Six upright UV tubes ring the column of a disinfection robot. A plate at each end holds their sockets, and the two must agree so that every tube stands true.

Datum: column axis; bearings from the rear, anticlockwise seen from above; x to the right, y forward.
- Tubes: on radius 131 mm, every 60° from 0°; glass to 28 mm passes the upper plate.
- Sockets: M3 screws 44 mm apart, across the radius.
- Column flange: six M6 on a 120 mm circle, first at 75°. Four more M6 hold the upper flange to the column: they go in from above, through the plate's middle, with 10 mm heads on radius 24.
- Lower shell: four M4 on radius 91, first at 45°. Upper shell: six M4, each 141 mm out along a tube's radius and 24 mm aside, anticlockwise.
- Upper plate also: terminal block, M3 at x = ±18, y = 98; earth stud M4 at (73, 42).
- Below, a cable tie stands at radius 152, bearing 16°, reaching 5 mm toward the tube at 0°.
- Free radius: 153.8 mm.
- A push on the tower brings 78 N m to the lower flange.
- 40 a year.

Two plates that must match are best cut from one program, so I put both sets of holes in one part and use it at both ends. It is laser cut from 4.76 mm 6061, thick enough to tap M3 and M4 directly.

The shape is a star: a hub of 76 mm radius and six arms, 62 mm wide, reaching 152 mm. The arms carry the sockets' 44 mm screw spacing, and the gaps between them let cables in. At radius 152 the arm's edge lies 31 mm from its middle, and the cable tie begins at about 37. The arms' outer corners are rounded to 12 mm and stay within 153.3 mm.

Each tube gets a 31 mm hole, which passes 28 mm glass with 1.5 mm all round. A 62 mm hole in the middle leaves a way for leads, and for the column's four screws, whose heads need 58 mm. The flange's bolts see at most 78 / (3 × 0.06) = 430 N each, little for M6.

The part in FreeCAD (millimetres):

```python
"""Socket plate. One below and one above, cut alike, so that each tube's holders are in line."""

import math
import FreeCAD as App
import Part
from FreeCAD import Vector

PLATE = 4.76
CLEAR = {3: 3.4, 4: 4.5, 5: 5.5, 6: 6.6, 8: 9, 10: 11}
STUD_D = 4
TUBES = 6
TUBE_R = 131
HOLDER_D = 30
HOLDER_SCREWS = 44
COLUMN_TURN = 45
FLANGE_PCD = 120
SPIDER_R, SPIDER_HUB_R, SPIDER_BORE, SPOKE_W = 152, 76, 62, 62
SHELL_SCREW_R = 91
HEAD_BLOCK_AT, HEAD_BLOCK_SCREWS, HEAD_EARTH, HEAD_BOSS_AT = (0, 98), 36, (73, 42), (24, -10)
Z = Vector(0, 0, 1)


def polar(radius, bearing):
    return radius * math.sin(math.radians(bearing)), -radius * math.cos(math.radians(bearing))


def around(radius, count, first=0):
    return [polar(radius, first + 360 * k / count) for k in range(count)]


SPIDER_HOLES = around(FLANGE_PCD / 2, 6, 30 + COLUMN_TURN)
SHELL_SCREWS = around(SHELL_SCREW_R, 4, 45)
HOLDER_PLACES = [App.Placement(Vector(*polar(TUBE_R, 360 * k / TUBES), 0), App.Rotation(Z, 360 * k / TUBES))
                 for k in range(TUBES)]
HOLDER_HOLES = [tuple(p.multVec(Vector(a * HOLDER_SCREWS / 2, 0, 0)))[:2] for p in HOLDER_PLACES for a in (1, -1)]
HEAD_BOSSES = [tuple(p.multVec(Vector(*HEAD_BOSS_AT, 0)))[:2] for p in HOLDER_PLACES]
HEAD_BLOCK_HOLES = [(HEAD_BLOCK_AT[0] + a * HEAD_BLOCK_SCREWS / 2, HEAD_BLOCK_AT[1]) for a in (1, -1)]


def drill(points, d):
    """A pattern of plain holes, as cylinders to cut through the plate."""
    return [Part.makeCylinder(d / 2, PLATE + 2, Vector(x, y, -1)) for x, y in points]


# The hub's seam is turned to lie inside a spoke
hub = Part.makeCylinder(SPIDER_HUB_R, PLATE)
hub.rotate(Vector(0, 0, 0), Z, 90)

spoke = Part.makeBox(SPOKE_W, SPIDER_R, PLATE, Vector(-SPOKE_W / 2, 0, 0))
corners = [e for e in spoke.Edges
           if e.BoundBox.ZLength > PLATE / 2 and e.CenterOfMass.y > SPIDER_R - 0.01]
spoke = spoke.makeFillet(12, corners)
spokes = [spoke.rotated(Vector(0, 0, 0), Z, 360 * k / TUBES) for k in range(TUBES)]

plate = hub.multiFuse(spokes).removeSplitter()

holes = drill(around(TUBE_R, TUBES), HOLDER_D + 1)
holes += drill([(0, 0)], SPIDER_BORE)
holes += drill(SPIDER_HOLES, CLEAR[6])
holes += drill(SHELL_SCREWS + HEAD_BOSSES, 4)
holes += drill([HEAD_EARTH], STUD_D)
holes += drill(HOLDER_HOLES + HEAD_BLOCK_HOLES, 3)

result = plate.cut(holes)
Part.show(result)
```
